A grill's hood is a bent sheet, open at both ends, and we need the plates that close it. They also carry the pivots and act as the hood's stop. 600 a year.

Datum: the pivot's axis with the hood shut, y toward the back, z up. The sheet's outer face runs through (−390, −58), (−376, 7.5), (−182.5, 170) and (88, 170), with 2.4 mm bends. The pivot is a shoulder screw, 8 mm in diameter.

The hood opens 82 degrees. The grill's flat rim then has to stop it; the rim lies at z = −68.5 and ends at y = 187. On the way nothing may touch the rim. A fixed spit, up to 12 mm thick, lies across the grill at (−83, 18) and sticks out on both sides; the hood must open and close over it.

The hood weighs 9.5 kg. Open, it leans on its stops, and a hand may push it with 50 N at 446 from the pivot: about 90 N on each plate. Hot, greasy, outdoors.

Everything this plate does lies in its outline, so it is a flat laser-cut piece of 1.5 mm stainless 304, welded to the ends of the bent sheet. It needs no bends, and one shape serves both ends.

The front and top follow the sheet's outer face, so the weld runs along a flush edge. The pivot hole is 8.3 mm.

At the back a straight edge 50 mm long is set at 82 degrees. When the hood is open it lies flat on the rim, from 131 to 181 mm behind the pivot. There 90 N presses on 50 × 1.5 mm, only 1.2 MPa.

The lower rear corner would strike the rim as it swings. A 56 mm radius keeps it within 59 mm of the pivot, and the rim is 68.5 below.

The spit stands still while the plate turns, so its slot is an arc of 85 mm radius about the pivot. It runs out through the lower edge, so the hood closes over a spit that already lies in place. The slot is 18 mm wide, 3 mm clear on each side of a 12 mm spit.

The part in CadQuery (millimetres):

```python
"""Hood end."""

from math import atan2, cos, degrees, hypot, radians, sin, tan
import cadquery as cq

THIN, SKIN, PLATE = 1, 1.2, 1.5  # sheet; every bend has an inside radius of one thickness
RIM_Z = THIN + PLATE
WINDOW_Z = 89
SPIT_Y = 320
SPIT_SLOT = 18
PIVOT_Y = 403
PIVOT_Z = 71
HOOD_OPEN = 82
HOOD_NOSE = -390
HOOD_DROP = 58
HOOD_FACE = 67
HOOD_TOP = 170
LEAN = 12
SLOPE = 40
LINER_END = -70
PIVOT_D = 8
NOSE = (HOOD_NOSE, -HOOD_DROP)
BROW = (NOSE[0] + HOOD_FACE * sin(radians(LEAN)), NOSE[1] + HOOD_FACE * cos(radians(LEAN)))
CROWN = (BROW[0] + (HOOD_TOP - BROW[1]) / tan(radians(SLOPE)), HOOD_TOP)
HEEL_DROP = PIVOT_Z - RIM_Z  # open, the heel stands on the rim
HEEL_END = (HOOD_TOP + HEEL_DROP * cos(radians(HOOD_OPEN))) / sin(radians(HOOD_OPEN))


def turn(y, z, angle):
    """The point (y, z) turned about the pivot."""
    a = radians(angle)
    return (y * cos(a) - z * sin(a), y * sin(a) + z * cos(a))


heel = [turn(y, -HEEL_DROP, HOOD_OPEN) for y in (HEEL_END - 50, HEEL_END)]
spit = (SPIT_Y - PIVOT_Y, WINDOW_Z - PIVOT_Z)
spit_r = hypot(*spit)
shut = degrees(atan2(spit[1], spit[0]))
inner, outer = spit_r - SPIT_SLOT / 2, spit_r + SPIT_SLOT / 2

# passes over the spit, and runs out through the bottom edge
slot = (
    cq.Workplane("YZ")
    .moveTo(*turn(inner, 0, shut + HOOD_OPEN))
    .threePointArc(turn(inner, 0, shut + HOOD_OPEN / 2), turn(inner, 0, shut))
    .threePointArc(turn(spit_r, -SPIT_SLOT / 2, shut), turn(outer, 0, shut))
    .threePointArc(turn(outer, 0, shut + HOOD_OPEN / 2), turn(outer, 0, shut + HOOD_OPEN))
    .close()
    .extrude(PLATE, both=True)
)
pivot = cq.Workplane("YZ").circle(PIVOT_D / 2 + 0.15).extrude(PLATE, both=True)

end = (
    cq.Workplane("YZ")
    .polyline([NOSE, (HOOD_DROP, -HOOD_DROP), (HOOD_DROP, 0), *heel, CROWN, BROW])
    .close()
    .extrude(PLATE / 2, both=True)
    .edges("|X")
    .edges(cq.selectors.NearestToPointSelector((0, HOOD_DROP, -HOOD_DROP)))
    .fillet(HOOD_DROP - 2)
    .edges("|X")
    .filter(lambda e: e.Center().y < LINER_END)
    .fillet(2 * SKIN)
    .cut(pivot)
    .cut(slot)
)

result = end
```
